The magnetic release of a breaker needs an iron path outside its coil, from the fixed core at the bottom to the sliding armature at the top. It must carry about 12 µWb. Heights are from the underside of the core's spigot, depths from the coil's axis. The spigot is 4.6 mm in diameter and 1 mm long, with a wider flange above it. A plastic tube of 7 mm, which guides the armature, comes in from above after the coil is in place, and its collar rests 20.1 mm up. The coil is 10.3 mm across and fills 2.0 to 18.0 mm of height. Its bare leads run up and down behind it, with their near side 5.5 mm from the axis. The case leaves 11.2 mm of width. This piece is fitted from the front over the finished coil, 3,000,000 times a year.

Fitting from the front over a finished coil calls for a U that is open to the rear; a closed frame could not pass the leads. One strip of DC01, pierced, cut and bent in a progressive die and then zinc plated, gives both legs and the back.

The strip is 1 mm thick, equal to the core's spigot, and 11 mm wide. The back then carries 12 µWb/11 mm² = 1.1 T, below saturation for mild steel. The U is 20 mm high outside, so the tube's collar lands just above the upper leg.

The holes are 4.8 mm for the spigot and 7.2 mm for the tube, 0.1 mm of play all round. The back's inner face stands 6 mm from the axis, 0.85 mm clear of the coil, and leaves the larger hole 1.4 mm away from the bend. The legs end 5.1 mm behind the axis, 0.4 mm before the leads.

The model, in CadQuery:

```python
"""Yoke."""

import cadquery as cq

PLAY = 0.1
STEEL_T = 1
BEND_R = 1
YOKE_H, YOKE_W, YOKE_BACK, YOKE_END = 20, 11, -6.5, 5.1
FORMER_D = 7
SPIGOT_D = 4.6


def block(back, bottom, top, radius):
    return (
        cq.Workplane("XY", origin=(back, bottom, 0))
        .box(YOKE_END - back, top - bottom, YOKE_W, centered=(False, False, True))
        .edges("|Z and <X")
        .fillet(radius)
    )


yoke = block(YOKE_BACK - STEEL_T / 2, 0, YOKE_H, BEND_R + STEEL_T).cut(
    block(YOKE_BACK + STEEL_T / 2, STEEL_T, YOKE_H - STEEL_T, BEND_R)
)
for y, d in ((0, SPIGOT_D), (YOKE_H, FORMER_D)):
    yoke = yoke.cut(
        cq.Workplane("XZ", origin=(0, y, 0))
        .circle(d / 2 + PLAY)
        .extrude(2 * STEEL_T, both=True)
    )

result = yoke
```
